Acetylene valves on a cutting machine stand on short pipes, each joined to a manifold by a union. Please design the nut for this fuel union.

The datum is the top of the manifold's nipple. Below it runs an M14 x 1 left-hand thread, 9 mm long. The pipe's sealing cone sits in the nipple; above it the pipe has a collar 12.6 mm across, which ends at 4 mm, and then a 10 mm neck. The valve body's underside is at 16 mm. The nut is put on before the valve is brazed, and must slide up clear of the nipple when undone.

The next union's axis is 24.6 mm away, with a nut 18.5 mm over its corners. Pressure is 1.5 bar. Nobody may mistake it for an oxygen nut. 6,000 a year.

The valve body limits the length. The nut reaches 8 mm down the thread and 6.5 mm above the datum, 14.5 mm in all. Undone, it can rise 9.5 mm, which frees it from the nipple by 1.5 mm.

Inside, the left-hand M14 x 1 thread gives way to a 13 mm relief round the collar. A ledge at 4 mm bears on the collar and presses the cone home. The last 2.5 mm are bored 10.2 mm to pass the neck.

It is drilled and tapped in 16 mm hexagon brass bar, so the flats come with the stock. Corners of about 18.5 mm leave 6 mm to the next nut for a spanner's jaw.

A groove 1.1 mm wide notches the six corners, down to just above the flats. This is the usual mark of a left-hand gas thread, and it can be felt with a glove.

The model, in CadQuery:

```python
"""Fuel riser nut."""

from math import cos, radians
import cadquery as cq

thread, core, hexagon, grip, neck = 14, 13, 16, 8, 10
edge = 1.2
corners = round(hexagon * 1.17, 1)

outside = [
    (corners - 2 * edge, -grip),
    (corners, -grip + edge),
    (corners, 2),
    (hexagon + 0.4, 2),
    (hexagon + 0.4, 3.1),
    (corners, 3.1),
    (corners, 6.5 - edge),
    (corners - 2 * edge, 6.5),
]
inside = [
    (thread, -grip),
    (thread, 1.5),
    (core, 1.5),
    (core, 4),
    (neck + 0.2, 4),
    (neck + 0.2, 6.5),
]

blank = (
    cq.Workplane(cq.Plane(origin=(0, 0, -grip), xDir=(0, 1, 0), normal=(0, 0, 1)))
    .polygon(6, hexagon / cos(radians(30)))
    .extrude(6.5 + grip)
)

result = (
    cq.Workplane("XZ")
    .polyline([(d / 2, z) for d, z in [*outside, *reversed(inside)]])
    .close()
    .revolve(360, (0, 0), (0, 1))
    .intersect(blank)
)
```
